We need the rocking valve of a pool cleaner. It shuts two water ports in turn, five to eight times a second, driven only by suction.

All sizes count from its swing axis. Two flat seats run out from there, 50° apart, and meet in a pocket of 4.02 mm radius. The valve swings 25° from seat to seat. Each port is about 950 mm² and ends 60 mm out. Side plates stand at least 40.7 mm apart, and a curved wall lies at 87.5 mm. Sand must pass on all sides. With the pump off, the valve hangs in two open cradles, 4.8 mm wide, between 21.3 and 23.5 mm either side of the middle.

The shut face sees about 13 kPa where it is sealed, the open face about 10 kPa, and the valve must still lift off. A closing surge presses it on the port with 1 bar: 95 N over the port alone, and more over whatever further area the valve seals off. Chlorinated water.

A 50° V less 25° of swing leaves a 25° wedge. I mould it in hard TPU, 65 Shore D. Nose, cheeks and rib seal off a hollow of about 27 × 56 mm, larger than the port, so the surge's 1 bar strikes with about 150 N. They bear on over 800 mm² of seat, so that is under 0.2 MPa, which this TPU takes and still seals.

The difficulty is lifting off. If the whole shut face sealed, 13 kPa there would beat 10 kPa on the open one. So a 4 mm cross rib, 60.5 mm out, seals just past the port, and the end bar beyond it lies at least 3.7 mm below the face. Inlet water gets under that outer part, and the open face wins.

- **Size:** 86 mm radius leaves 1.5 mm to the curved wall. A width of 38 mm leaves about 1.5 mm or more at each side for sand.
- **Section:** two 5.5 mm cheeks and a wavy 5.5 mm web replace a solid wedge, which would sink and cool slowly. Six dimples, about 5 deep, thin the 8.5 mm end bar.
- **Stubs:** 4 mm in diameter, with 0.4 mm of play all round, so the nose, of 4 mm radius, finds its pocket and not the cradles.

The part in build123d (millimetres):

```python
"""Hammer. Two sector cheeks, a cross rib, an end bar and a wavy web, hung on two stubs at the nose. Nose, cheeks and rib shut a port; beyond the rib
the inlet's water passes the low end bar and gets under that face, so that the suction on the other face lifts it off its seat."""

import math
from build123d import *

LEAN, AXIS_Z = 45, 36
LEAD_IN = 0.5
HAMMER_U, HAMMER_NOSE_R, HAMMER_R, HAMMER_W = 106, 4, 86, 38
HAMMER_WEDGE = 25
HAMMER_CHEEK, HAMMER_END, HAMMER_WEB, WAVE_LENGTH, WAVE_HEIGHT = 5.5, 8.5, 5.5, 18, 3
HAMMER_RIB_AT, HAMMER_RIB_T, HAMMER_BAR_HALF = 60.5, 4, 17.5  # the rib seals just past the ports; the end bar stays clear of the seats
DIMPLE_D, DIMPLE_DEPTH, DIMPLE_PITCH = 9, 5.5, (11.5, 20)
STUB_D, STUB_PLAY = 4, 0.4  # play all round, so that the hammer finds its seats
CHAMBER_HALF, CHAMBER_DRAFT = 24.9, 0.8
FLANGE_UNDER = 26.5
BAFFLE_PLAY = 0.25
CRADLE_T = 2.2


def tan(degrees):
    return math.tan(math.radians(degrees))


def toward(start, slope, length):
    """The point that lies length from start, at a slope to the first axis."""
    return start[0] + length * math.cos(math.radians(slope)), start[1] + length * math.sin(math.radians(slope))


def side(u, v=0):
    """x and z, in the whole cleaner, of a place u along a line that leans 45° and v across it."""
    return toward(toward((0, AXIS_Z), LEAN, u), LEAN + 90, v)


APEX = side(HAMMER_U)
CRADLE_HALF = CHAMBER_HALF - (APEX[1] - FLANGE_UNDER) * tan(CHAMBER_DRAFT) - BAFFLE_PLAY  # half the width over the side plates, at the swing axis


def outline(plane, *points):
    """A closed sketch through points; a third number rounds that corner."""
    with BuildSketch(plane) as sketch:
        with BuildLine():
            Polyline(*[p[:2] for p in points], close=True)
        make_face()
        for x, y, radius in (p for p in points if len(p) == 3):
            fillet(sketch.vertices().sort_by_distance((x, y, 0))[0], radius)
    return sketch.sketch


def wedge(apex, radius, upper, lower, length):
    """Side outline between two slopes that touch a round nose about apex."""
    point = toward(apex, (upper + lower) / 2, radius / math.sin(math.radians((lower - upper) / 2)))
    return outline(Plane.XZ, (*point, radius), toward(point, upper, -length), toward(point, lower, -length))


def blade(plane, at, thickness, half, draft=1):
    """Section of a rib that is thickest on the parting plane and thins toward both sides."""
    thin = thickness / 2 - half * tan(draft)
    return outline(plane, (0, at - thickness / 2), (half, at - thin), (half, at + thin), (0, at + thickness / 2), (-half, at + thin), (-half, at - thin))


inner = HAMMER_W / 2 - HAMMER_CHEEK
with BuildPart() as hammer:
    extrude(wedge((0, 0), HAMMER_NOSE_R, -HAMMER_WEDGE / 2, HAMMER_WEDGE / 2, 120), amount=HAMMER_W / 2, both=True)
    Cylinder(HAMMER_R, HAMMER_W + 2, rotation=(90, 0, 0), mode=Mode.INTERSECT)
    extrude(blade(Plane.YZ.rotated((90, 0, 0)), 0, HAMMER_W, 30, 0.7), amount=120, both=True, mode=Mode.INTERSECT)
    start, end = -HAMMER_NOSE_R - 1, HAMMER_END - HAMMER_R
    steps = round((start - end) / WAVE_LENGTH * 4)
    wave = [(start + (end - start) * k / steps, WAVE_HEIGHT / 2 * math.sin(k * math.pi / 2)) for k in range(steps + 1)]
    for hand in (1, -1):
        with BuildPart(mode=Mode.SUBTRACT):
            with BuildSketch(Plane.XZ):
                with BuildLine():
                    face = [(x, z + hand * HAMMER_WEB / 2) for x, z in wave]
                    Spline(*face)
                    Polyline(face[0], (start + 0.6, hand * 30), (-HAMMER_R, hand * 30), (-HAMMER_R, hand * HAMMER_BAR_HALF), (end - 0.3, hand * HAMMER_BAR_HALF), face[-1])
                make_face()
            extrude(amount=HAMMER_W / 2, both=True)
            extrude(blade(Plane.ZX, -HAMMER_RIB_AT, HAMMER_RIB_T, 31), amount=HAMMER_W, both=True, mode=Mode.SUBTRACT)
            extrude(outline(Plane.YZ, (0.4 - inner, 0), (inner - 0.4, 0), (inner + 0.2, hand * 31), (-inner - 0.2, hand * 31)), amount=120, both=True, mode=Mode.INTERSECT)
    with BuildSketch(Plane.YZ.offset(DIMPLE_DEPTH - HAMMER_R)):
        with GridLocations(*DIMPLE_PITCH, 3, 2):
            Circle(DIMPLE_D / 2 - 0.2)
    extrude(amount=-DIMPLE_DEPTH - 1, taper=-2, mode=Mode.SUBTRACT)
    hub, tip = CRADLE_HALF - CRADLE_T - STUB_PLAY, CRADLE_HALF - 0.2
    half = ((HAMMER_NOSE_R - 0.4, hub), (STUB_D / 2, hub), (STUB_D / 2, tip, LEAD_IN), (0, tip))
    revolve(outline(Plane.XY, *half, *[(r, -y, *edge) for r, y, *edge in reversed(half)]), Axis.Y)

result = hammer.part
```
